The two outer arms of a scissor frame must be tied together beyond their knee pivots, where nothing else joins them. From the pivot axis, the arms run 45 mm further; they are 60 mm high, and their outer faces are 352 mm apart. A pivot boss, 42 mm in diameter, stands 4 mm out of each outer face and must still be welded to it. Between the two arms, those of an inner frame turn on the same pivots, and their plugged ends sweep a radius of 57 mm. When the stack is folded, the next frame's tie lies 68 mm higher. Both frames slope by 2.6°, which also shifts it 3 mm along the arms. The two must meet as a hard stop once the rubber pads between the arms have given 2 mm, under up to 3.5 kN. Some ties carry an M5 cable clip on the end face, 130 mm to the left or right of the middle, depending on the end. 1,200 a year are needed, for wet surroundings.

One U-shaped strip ties both arms and closes the frame's end, with two bends and no separate corner pieces. It is 3 mm S235, laser cut flat with all its holes and then folded to 3 mm inside radii.

The legs lie on the arms' outer faces and reach 34 mm back past the pivot axis, which gives them length to weld. The web's outer face is 62 mm beyond the axis, 14 mm clear of the arms' ends inside. That leaves 2 mm to the sweep of the inner arms' ends.

The legs would cover the bosses' welds. Each therefore has a 53 mm hole, which leaves a 5.5 mm ring round the 42 mm boss for the fillet to its arm.

Height follows from the stop: 68 − 2 = 66 mm, 3 mm more than the arm above and below. The edges of two ties then meet before the arms can. Because of the slope, the 3 mm webs all but miss each other, and the legs' edges take the stop: over two lengths of 87 mm, 3.5 kN is only about 7 MPa. Two tapped M5 holes in the web, one for either hand, take the clip's screw.

The model, in CadQuery:

```python
"""End wrap. Closes an outer frame beyond the knee, whose axis is y."""

import cadquery as cq

ARM_TUBE = (40, 60, 3, 4)
INNER_Y, OUTER_Y = 104, 156
BOSS_D = 42
WRAP_END, WRAP_LEG, WRAP_H, WRAP_T = 62, 96, 66, 3
WRAP_HOLE = BOSS_D + 11  # the boss is welded to its arm through this hole, and the fillet fills it
CLIP_AT = (INNER_Y + OUTER_Y) / 2  # the screws of the P-clips that lead the cable round the knees
SIDES = (-1, 1)


def bend_radius(t):
    return t if t < 4 else 1.25 * t


def block(length, width, radius):
    """A block from the tips of the legs towards the web, with its two bends rounded."""
    return (
        cq.Workplane("XY", origin=(tip, 0, 0))
        .box(length, width, WRAP_H, centered=(False, True, True))
        .edges("|Z and >X")
        .fillet(radius)
    )


wall, tip = OUTER_Y + (ARM_TUBE[0] + WRAP_T) / 2, WRAP_END - WRAP_LEG
outside = block(WRAP_LEG, 2 * wall + WRAP_T, bend_radius(WRAP_T) + WRAP_T)
inside = block(WRAP_LEG - WRAP_T, 2 * wall - WRAP_T, bend_radius(WRAP_T))
boss_holes = cq.Workplane("XZ").circle(WRAP_HOLE / 2).extrude(2 * wall, both=True)
clip_holes = (
    cq.Workplane("YZ", origin=(WRAP_END, 0, 0))
    .pushPoints([(side * CLIP_AT, 0) for side in SIDES])
    .circle(5 / 2)  # M5, cable clip
    .extrude(-WRAP_T)
)

result = outside.cut(inside).cut(boss_holes).cut(clip_holes)
```
